Job: close the lower end of a sealed servo (IP68), hold its cable socket and a small circuit board, and offer a third mounting point.

Datum is the joint face, mid-plan, heights positive into the case. The case is 31 x 15 mm; its mouth is 29.1 x 13.1, corners cut 3.8 x 45° and rounded to a radius of 2.6, 2.9 deep, with room for a 0.6 mm O-ring at the joint. It has M1.6 threads at (±14.2, ±6.2); the screw heads are 2.6 mm.

A motor stands at (-8, 0). Its 12 mm can ends at +1.4 and its 11 mm cap at -0.9.

The M5 socket at (-6.8, 0) has a 7 mm threaded body, a flange 10.6 across with flats at 9.6, 1.5 thick, and an O-ring of 0.8 cord. Its pins solder into the board, underside at -3.4. Four link pins at (12, 0) poke 1.2 below the board and enter a socket in the case as it closes.

An M2 cross screw at x = 2.7, height -11.7, may carry 360 N along the case. Quantity: 1,200 a year.

Floor, spigot and lug can be one piece if it is milled, so I take 6061-T6 bar and hard anodise it. The outside comes first, then the inside, then the lug's cross hole.

The spigot is 2.7 mm high and centres the cover as it closes. Its wall is 0.8 mm. The motor's can would foul it, so the top 1.5 mm is relieved to 12.2 mm at that end. A lip of 0.43 mm stays, and the cover closes only one way round.

A well 9.7 mm wide takes the socket's flats and stops it turning while the nut is tightened. The O-ring recess, 0.6 deep, squeezes the cord by a quarter. A ledge carries the board, with one M1.6 thread and a pocket for the pin tails.

The corners are notched so that the screw heads stay within the outline. The lug is 5 x 7.2 mm; under the 2 mm screw its hole sees 360 / (2 x 7.2) = 25 MPa.

The model, in build123d:

```python
"""Bottom cover. Heights count from the underside of its floor; the joint face, the brief's datum, lies at 7.5."""

import math
from build123d import *

LENGTH = 31
THICK = 15
CORNER_R = 1.4
LOWER_JOINT = 7.5
TOP_CHAMFER, EDGE_CHAMFER, SEAM_CHAMFER = 0.4, 0.2, 0.1
LOWER_SCREW = (14.2, 6.2)
THREAD = 1.6
SCREW_CLEAR = 1.8
EAR_WIDTH = 7.2
EAR_R = 0.5
MOUNT_HOLE = 2.2
POCKET_R = 2.6
NOTCH_X, NOTCH_Y, NOTCH_TOP, NOTCH_R = 12.4, 4.8, 5.7, 1.6
LUG_X, LUG_WIDTH, LUG_HIGH, LUG_HOLE_Z = 2.7, 5, 6.4, -4.2
PORT = (-6.8, 0)
WALL = 0.95
LOWER_SLANT = 17.3
LOWER_PLAY = 0.025
GLAND_WIDE = 0.45
COVER_SPIGOT, SPIGOT_WALL = 2.7, 0.8
CAN_RELIEF, CAN_RELIEF_DEEP = 12.2, 1.5  # the spigot clears the motor's can at one end, so the cover closes one way only
LEAD_IN = 0.3
MOTOR = (-8, 0)
LINK_AT = (12, 0)
TAIL_POCKET = (3.1, 6.4, 1.6)
TAIL_R = 1.5
COVER_FLOOR, COVER_LEDGE, WELL_X, WELL_WIDE, WELL_R = 1.5, 4.1, (-12.4, 7.3), 9.7, 3.5
COVER_SCREW, COVER_TAPPED = (9, 0), 3.3
PORT_HOLE = 7.1
PORT_GLAND = 9.1
PORT_GLAND_DEEP = 0.6
UP = (Align.CENTER, Align.CENTER, Align.MIN)


def four(x, y):
    return [(x, y), (-x, y), (-x, -y), (x, -y)]


LOWER_SCREWS = four(*LOWER_SCREW)


def about_x(upper):
    """A whole outline from its half above the x axis."""
    return [*upper, *[(x, -y, r) for x, y, r in reversed(upper)]]


def about_both(quarter):
    """A whole outline from its first quadrant."""
    return about_x([*quarter, *[(-x, y, r) for x, y, r in reversed(quarter)]])


def room(slant, grow=0.0):
    """The octagon inside the walls, grown all round."""
    x, y, slant = LENGTH / 2 - WALL + grow, THICK / 2 - WALL + grow, slant + grow * math.sqrt(2)
    return about_both([(x, slant - x, POCKET_R + grow), (slant - y, y, POCKET_R + grow)])


BODY = about_both([(LENGTH / 2, THICK / 2, CORNER_R)])
COVER_ROOM = room(LOWER_SLANT, -LOWER_PLAY - SPIGOT_WALL)
LOWER_RECESS, LOWER_SPIGOT, LOWER_SEAL, LOWER_GLAND = room(LOWER_SLANT), *(room(LOWER_SLANT, share * GLAND_WIDE - LOWER_PLAY) for share in (0, 0.5, 1))
SKIRT = about_both([(LENGTH / 2, NOTCH_Y, CORNER_R), (NOTCH_X, NOTCH_Y, NOTCH_R), (NOTCH_X, THICK / 2, EAR_R)])
LUG = about_x([(LUG_X + LUG_WIDTH / 2, EAR_WIDTH / 2, EAR_R), (LUG_X - LUG_WIDTH / 2, EAR_WIDTH / 2, EAR_R)])
WELL = about_x([(WELL_X[1], WELL_WIDE / 2, POCKET_R), (WELL_X[0], WELL_WIDE / 2, WELL_R)])
TAIL_ROOM = [(LINK_AT[0] + x, LINK_AT[1] + y, TAIL_R) for x, y in four(TAIL_POCKET[0] / 2, TAIL_POCKET[1] / 2)]


def outline(corners, z=0.0):
    """A sketch of rounded corners at a height."""
    with BuildSketch(Plane.XY.offset(z)) as sketch:
        Polygon(*[corner[:2] for corner in corners], align=None)
        for x, y, radius in corners:
            if radius:
                fillet(sketch.vertices().sort_by_distance((x, y, 0))[0], radius)
    return sketch.sketch


def lead_deep(lead, angle):
    return lead / math.tan(math.radians(angle / 2))


def bore(at, d, start, end, lead=0.0, angle=90):
    """Cuts an upright hole from one height to another in the open part; lead chamfers its mouth at the start."""
    with Locations(Plane((*at, start), z_dir=(0, 0, end - start))):
        Cylinder(d / 2, abs(end - start), align=UP, mode=Mode.SUBTRACT)
        if lead:
            Cone(d / 2 + lead, d / 2, lead_deep(lead, angle), align=UP, mode=Mode.SUBTRACT)


def rim(part, z):
    """The outer edges of the part's level faces at a height."""
    return [edge for face in part.faces().filter_by(Plane.XY) if abs(face.center().Z - z) < 1e-4 for edge in face.outer_wire().edges()]


def cross_hole(x, z):
    with Locations(Plane((x, 0, z), z_dir=(0, 1, 0))):
        Cylinder(MOUNT_HOLE / 2, EAR_WIDTH, mode=Mode.SUBTRACT)
    for side in (1, -1):
        with Locations(Plane((x, side * EAR_WIDTH / 2, z), z_dir=(0, -side, 0))):
            Cone(MOUNT_HOLE / 2 + SEAM_CHAMFER, MOUNT_HOLE / 2, SEAM_CHAMFER, align=UP, mode=Mode.SUBTRACT)


with BuildPart() as cover:
    extrude(outline(BODY, NOTCH_TOP), LOWER_JOINT - NOTCH_TOP)
    chamfer(rim(cover, LOWER_JOINT), SEAM_CHAMFER)
    extrude(outline(SKIRT), NOTCH_TOP)
    chamfer(rim(cover, 0), EDGE_CHAMFER)
    extrude(outline(LUG), -LUG_HIGH)
    chamfer(rim(cover, -LUG_HIGH), TOP_CHAMFER)
    cross_hole(LUG_X, LUG_HOLE_Z)
    for at in LOWER_SCREWS:
        bore(at, SCREW_CLEAR, LOWER_JOINT, NOTCH_TOP)
    # spigot with its relief for the motor, board ledge, room for the link's solder tails, a well that keys the socket's flange, and its port
    extrude(outline(LOWER_SPIGOT, LOWER_JOINT), COVER_SPIGOT)
    chamfer(rim(cover, LOWER_JOINT + COVER_SPIGOT), LEAD_IN)
    extrude(outline(COVER_ROOM, COVER_LEDGE), LOWER_JOINT + COVER_SPIGOT - COVER_LEDGE, mode=Mode.SUBTRACT)
    bore(MOTOR, CAN_RELIEF, LOWER_JOINT + COVER_SPIGOT, LOWER_JOINT + COVER_SPIGOT - CAN_RELIEF_DEEP)
    extrude(outline(WELL, COVER_FLOOR), COVER_LEDGE - COVER_FLOOR, mode=Mode.SUBTRACT)
    extrude(outline(TAIL_ROOM, COVER_LEDGE), -TAIL_POCKET[2], mode=Mode.SUBTRACT)
    bore(PORT, PORT_GLAND, COVER_FLOOR, COVER_FLOOR - PORT_GLAND_DEEP)
    bore(PORT, PORT_HOLE, COVER_FLOOR, 0)
    bore(COVER_SCREW, THREAD, COVER_LEDGE, COVER_LEDGE - COVER_TAPPED)

result = cover.part
```
